- Two equal gears make two mixing augers turn in opposite directions at the same speed, 20 rpm.
- The shafts are 552 mm apart.
- From the shaft's shoulder: the seat is 89.96 mm in diameter, with a circlip groove at 60 mm. Two opposed keys, 25 × 14 × 56 mm, stand 5 mm out of the shaft.
- The case plate is 72 mm from the shoulder.
- Torque through the mesh: 2350 N m in steady work, 7000 N m if the far auger jams.
- Grease lubrication, some dust.
- A fitter slides it onto the shaft by hand and hoist.
- 24 a year.

Equal speeds at 552 mm between centres mean a pitch diameter of 552 mm: module 6 with 92 teeth. The width is 60 mm, from shoulder to circlip.

In a jam the tooth force is 7000 / 0.276 = 25 kN. The bending stress is 25 400 / (60 × 6 × 0.44) = 160 N/mm², which C45 carries. Grease and dust wear the flanks, so the teeth are induction-hardened. The blank is flame-cut from plate, then bored and hobbed.

Both keys are needed. Each takes 78 kN on 280 mm², about 280 N/mm²; a single key would see twice that and yield. The keyways are broached through, 25 mm wide and 100.8 mm across the pair.

A solid disc would weigh about 110 kg. Six 110 mm holes on a 340 mm circle take out 27 kg and give a sling something to hold. They leave 43 mm of rim under the teeth and 60 mm between holes. A 1 mm chamfer at the bore's inner face helps it onto the shaft.

The part in CadQuery (millimetres):

```python
"""Transfer gear."""

from math import acos, cos, degrees, pi, radians, sin, tan
import cadquery as cq

GEAR_MODULE, GEAR_TEETH, GEAR_W = 6, 92, 60
SEAT_D = 90
GEAR_KEY = (25, 14, 56, 9)
KEYWAY_SPAN = 100.8
GEAR_HOLE_D = 110
GEAR_HOLE_PCD = 340


def sind(angle):
    return sin(radians(angle))


def cosd(angle):
    return cos(radians(angle))


def tand(angle):
    return tan(radians(angle))


def polar(radius, angle):
    return radius * cosd(angle), radius * sind(angle)


def gear_outline(module, teeth):
    """Involute teeth at 20 degrees, one on +x, each thinned by 0.08 modules for backlash; the fillets that the hob leaves at the roots are not drawn"""
    pitch = module * teeth / 2
    base, root, tip = pitch * cosd(20), pitch - 1.25 * module, pitch + module

    def half(r):
        roll = acos(min(1, base / r))
        return degrees((pi / 2 - 0.08) / teeth + tand(20) - radians(20) - tan(roll) + roll)

    middle = 0.6 * root + 0.4 * tip
    step = 360 / teeth
    sketch = cq.Workplane("XY").moveTo(*polar(root, -half(root)))
    for k in range(teeth):
        a = k * step
        sketch = (
            sketch
            .threePointArc(polar(middle, a - half(middle)), polar(tip, a - half(tip)))
            .threePointArc(polar(tip, a), polar(tip, a + half(tip)))
            .threePointArc(polar(middle, a + half(middle)), polar(root, a + half(root)))
            .threePointArc(polar(root, a + step / 2), polar(root, a + step - half(root)))
        )
    return sketch.close()


GEAR_LEAD_IN = 1

gear = (
    gear_outline(GEAR_MODULE, GEAR_TEETH)
    .extrude(GEAR_W)
    .faces("<Z").workplane(origin=(0, 0, 0))
    .cskHole(SEAT_D, SEAT_D + 2 * GEAR_LEAD_IN, 90)
)
keyway = cq.Workplane("XY").rect(KEYWAY_SPAN, GEAR_KEY[0]).extrude(GEAR_W)
gear = (
    gear.cut(keyway)
    .faces(">Z").workplane(origin=(0, 0, 0))
    .polarArray(GEAR_HOLE_PCD / 2, 90, 360, 6)
    .hole(GEAR_HOLE_D)
)

result = gear
```
